This part closes the rear of a small air cylinder and is the piston's stop when the air is off. Depths run inward, in mm, from the inner face of the retaining ring that holds it.
- Bore: 26 mm in diameter down to 3.8, where it narrows at 30 degrees to the axis, to 25.3.
- Retaining ring: needs 0.2 mm of play to snap into its groove.
- Piston: 24.8 mm in diameter, its face comes to rest at 6.8.
- Air enters through a 2 mm hole in the bore's side, centred at 5.8, and must reach the piston's face at once.
- Seal: an O-ring, 23 x 1.5.
- Load: 0.6 MPa from inside; 44 N from the resting piston, up to 150 times a minute.
- Removable for service; 1,500 a year.

The cap is a plug with a seal, all of it round, so it is turned and parted from 6061-T6 bar and anodised. At 0.6 MPa it passes about 320 N to the ring.

Its outside is 25.9 mm. The O-ring's groove is 2 mm wide on a 23.5 mm floor, which leaves 1.25 mm in the 26 mm bore and squeezes the cord by about a sixth.

The rim ends at 3.6, so the cap can move at least 0.2 mm deeper before its 30 degree cone meets the shoulder. That is the play the ring needs.

A 12 mm boss runs on to 6.8 and stops the piston. Round it the face lies 2.4 mm lower, so the air hole opens into a free ring-shaped room and pressure acts on most of the piston from the start. A flat cap up to 6.8 would stand in front of the hole.

The part in CadQuery (millimetres):

```python
"""Cap."""

from math import radians, tan
import cadquery as cq

edge_break = 0.3
ramp = lambda large, small: (large - small) / 2 / tan(radians(30))  # the length of a cone at 30 degrees to the axis
bore_d = 25
recess_depth = 3.5
recess_end = 8.5
ring_t = 1.2
cap_z = recess_depth + ring_t
cap_d, cap_boss_d, cap_h, cap_play = 25.9, 12, 6.8, 0.2  # the play lets the ring into its groove
cap_groove_d = 23.5
cap_groove = (1.1, 3.1)


def half_section(points):
    """Half of a turned section, from (diameter, z) corners."""
    return cq.Workplane("XZ").polyline([(d / 2, z) for d, z in points]).close()


def groove(outer, inner, span):
    return [(outer, span[0]), (inner, span[0]), (inner, span[1]), (outer, span[1])]


cap_rim = recess_end - cap_z - cap_play
cap_outside = [
    (cap_d - 2 * edge_break, 0), (cap_d, edge_break), *groove(cap_d, cap_groove_d, cap_groove),
    (cap_d, cap_rim), (bore_d, cap_rim + ramp(cap_d, bore_d)), (cap_boss_d, cap_rim + ramp(cap_d, bore_d)),
    (cap_boss_d, cap_h - edge_break), (cap_boss_d - 2 * edge_break, cap_h)]

cap = half_section([(0, 0), *cap_outside, (0, cap_h)]).revolve(360, (0, 0, 0), (0, 1, 0))

result = cap
```
